- Disposable tip for a 200 µL pipette, and the only piece that touches the sample.
- Datum: the outlet, z upward; overall length 51 mm.
- Pipette cone: 4.75 mm at its end, widening 0.07 mm per mm. It seats 7 mm below the rim and must seal there by a light push.
- Bore at the rim 5.2 mm, narrowing 0.07 mm per mm.
- Collar: 6.4 to 7.4 mm across and 8 to 11 mm high; it hangs in a 5.8 mm rack hole.
- Ejector ring: 6.0 mm inside, 7.5 mm outside, pushes on the rim with up to 25 N.
- 200 µL must stay clear of the cone, and the level must be visible.
- Water, ethanol, autoclave at 121 °C.
- 50,000 a year with new pipettes; refills are far more.

Used once and thrown away, the tip has to be cheap, clean and clear: medical polypropylene, moulded on one polished core. It also stands the autoclave.

The seat follows the given taper. Seven millimetres in, the cone measures 4.75 + 0.49 = 5.24 mm at the rim against a bore of 5.2 mm, so 0.04 mm of press makes the seal.

Below the seat the bore narrows in steps of slope to a 0.5 mm outlet. Up to 34.5 mm it holds about 180 µL, so 200 µL reaches roughly 36 mm, some 8 mm below the cone's end at 44 mm.

The wall is 0.3 mm at the outlet and 0.4 to 0.5 mm along the body. At the collar it is 0.7 to 1 mm, to carry the press. The collar begins at 41.3 mm, where the outside steps from 5.5 to 6.4 mm and catches on the rack. The 7.1 mm rim gives the ejector ring its face.

CAD program (OpenSCAD, mm):

```openscad
// Tip. Standard tip 200.

$fn = 96;

tip_l = 51;
tip_bore = 5.2;
tip_rim = 7.1;
tip_knee = 19;
tip_neck = 34.5;
cone_l = 10;
cone_taper = 0.07;

mouth = tip_bore / 2;
rim = tip_rim / 2;
collar = tip_l - cone_l;
seal = mouth - cone_taper * cone_l / 2;

module tip() {
    rotate_extrude()
        polygon([
            [0.25, 0],
            [0.55, 0],
            [1.75, tip_knee],
            [2.45, tip_neck],
            [2.75, collar + 0.3],
            [3.2, collar + 0.3],
            [3.3, tip_l - 1],
            [rim, tip_l - 0.8],
            [rim, tip_l],
            [mouth, tip_l],
            [seal, collar],
            [2, tip_neck],
            [1.35, tip_knee]
        ]);
}

tip();
```
